The knife head couples the drive link to the knife of a hedge cutter. Datum is the link's bolt axis, M12, at the height of the knife back's top face.

The knife back is 25.4 mm wide, its centre line 6.3 mm behind the axis. It has M6 threads on that line at 38.1, 76.2, 114.3 and 152.4 mm toward the near end, and a row of rivet heads, 10.5 mm across and 3.6 mm high. With the screws out, the knife must slide away lengthwise under the head.

A 34 mm spacer sits on top, round the bolt. The link pulls with 2.6 kN either way, 51.6 mm above the datum face, and tries to rock the head. To stop that there is a fixed channel behind the knife, 6.39 mm high from 0.19 mm below the datum face, open toward the knife and closed 27.5 mm behind the axis. Its ends are open; over the whole stroke it covers 133 mm from the axis toward the near end and 13 mm toward the far. Fixed fingers limit the length to 214 mm toward the near end and 62 mm toward the far. One per machine, 200 a year.

Rocking governs: 2.6 kN × 51.6 mm = 134 Nm, far too much to leave to the knife in its slot. A tongue 6 mm thick reaches 8 mm behind the knife into the channel, with 0.39 mm of total play. It is 142 mm long, so the couple at its ends is about 0.94 kN.

The body is a bar as wide as the knife back, 210 mm long and 14.3 mm thick, with a 36 mm round pad under the spacer. Underneath runs a groove 12 mm wide and 4.2 mm deep. It clears the rivet heads by 0.6 mm above and 0.75 mm at each side, and it goes right through, so the knife can be drawn out. A land 6.7 mm wide on each side of the groove bears on the knife back under the screws.

Material is 42CrMo4, for a small part with a reversing load. The outline is laser cut from 15.88 mm plate. Top, tongue and holes are milled in one set-up, the groove in a second.

The part in FreeCAD (millimetres):

```python
"""Knife head."""

import FreeCAD as App
import Part
from FreeCAD import Vector

CLEAR = {5: 5.5, 6: 6.6, 8: 9, 10: 11, 12: 13.5, 14: 15.5, 16: 17.5}  # clearance holes
PITCH = 76.2
WEAR_LENGTH = 255
KNIFE_X = 29.7
KNIFE_WIDE = 25.4
KNIFE_REAR, KNIFE_FRONT = KNIFE_X - KNIFE_WIDE / 2, KNIFE_X + KNIFE_WIDE / 2
HEAD_X = 36
HEAD_ENDS = (-190, 20)
HEAD_T = 14.3
HEAD_BOSS_D = 34
HEAD_SCREWS = [(KNIFE_X - HEAD_X, -k * PITCH / 2) for k in range(1, 5)]  # between the rivets
RIVET_GROOVE = (12, 4.2)  # with its four screws out, the knife slides away under the head
TONGUE_X = 9
TONGUE_Y = (-130, 12)
TONGUE_T = 6


def plate(x0, x1, y0, y1, t, r):
    """A flat piece between given sides, with round corners."""
    box = Part.makeBox(x1 - x0, y1 - y0, t, Vector(x0, y0, 0))
    upright = [e for e in box.Edges if abs(e.Vertexes[0].Z - e.Vertexes[1].Z) > t / 2]
    return box.makeFillet(r, upright)


head = plate(KNIFE_REAR - HEAD_X, KNIFE_FRONT - HEAD_X, *HEAD_ENDS, HEAD_T, 3)
tongue = plate(TONGUE_X - HEAD_X, 0, *TONGUE_Y, TONGUE_T, 3)
boss = Part.makeCylinder(HEAD_BOSS_D / 2 + 1, HEAD_T)

screw_holes = [Part.makeCylinder(CLEAR[6] / 2, HEAD_T, Vector(x, y, 0)) for x, y in HEAD_SCREWS]
boss_hole = Part.makeCylinder(12 / 2, HEAD_T)
groove = Part.makeBox(
    RIVET_GROOVE[0],
    2 * WEAR_LENGTH,
    RIVET_GROOVE[1],
    Vector(KNIFE_X - HEAD_X - RIVET_GROOVE[0] / 2, -WEAR_LENGTH, 0),
)

result = head.fuse(boss).fuse(tongue).removeSplitter()
result = result.cut(screw_holes).cut(boss_hole).cut(groove).removeSplitter()
Part.show(result)
```
